When a drone's spray tank is filled, some liquid runs down its front. Behind the nose cover there is an open slit through which it could reach the electronics. Close that slit.

Below the slit is the flat top of a frame tube, 30 mm wide. Above it is the lower edge of the nose roof's rear wall, 2.2 mm thick and 19 mm above the tube. The wall runs parallel to the tube, 4 mm ahead of its centreline. The tube ends 145 mm to each side of the middle, so its top is 290 mm long. Its ends lie in castings that are open at the top, and the wall runs on over these.

The roof comes off for service and goes back on from above. Expect pesticide, fertiliser and wash water, but no pressure. We build 20,000 drones a year, with one slit each.

A soft strip on the tube is enough, because the liquid only splashes and runs. Foam follows the roof's edge and recovers when the roof is taken off.

I cut it from 10 mm sheet on a steel-rule die, 290 mm long and 20 mm high, and stand it on its long edge. The height is then set by the die and not by the sheet's thickness tolerance. It stands 1 mm taller than the 19 mm slit, so the wall's edge presses into it. That is a light squeeze, and a roof that sits high will use it up.

The 10 mm thickness leaves nearly 4 mm of foam on each side of the 2.2 mm wall, so the edge still lands on it if the roof sits a little forward or back. The strip is as long as the tube's top: at 250 mm it would leave 20 mm of the slit open at each end. Past the tube's ends the wall hangs over the open castings, and a strip on the tube can't close that: liquid that gets into a casting can still run forward. I'm asking the designer of the front castings for a guard in each, about 55 mm wide and up to 67 mm high, that fits round the side tube's end and the cables there. Until the castings have it, those two openings stay open. The corners are rounded to 2 mm. It is glued to the tube, so it stays there when the roof is lifted.

CAD program (OpenSCAD, mm):

```openscad
// Splash strip. Keeps the filler's spill out of the nose. Drawn lying flat, as it is cut: y points up once it stands on the tube.

$fn = 96;

splash_strip = [290, 20, 10];  // as long as the tube's top
corner_r = 2;

// A centred rectangle with corners of radius r, extruded from z = 0.
module pad(size, r) {
    linear_extrude(size[2])
        offset(r = r)
            square([size[0] - 2 * r, size[1] - 2 * r], center = true);
}

pad(splash_strip, corner_r);
```
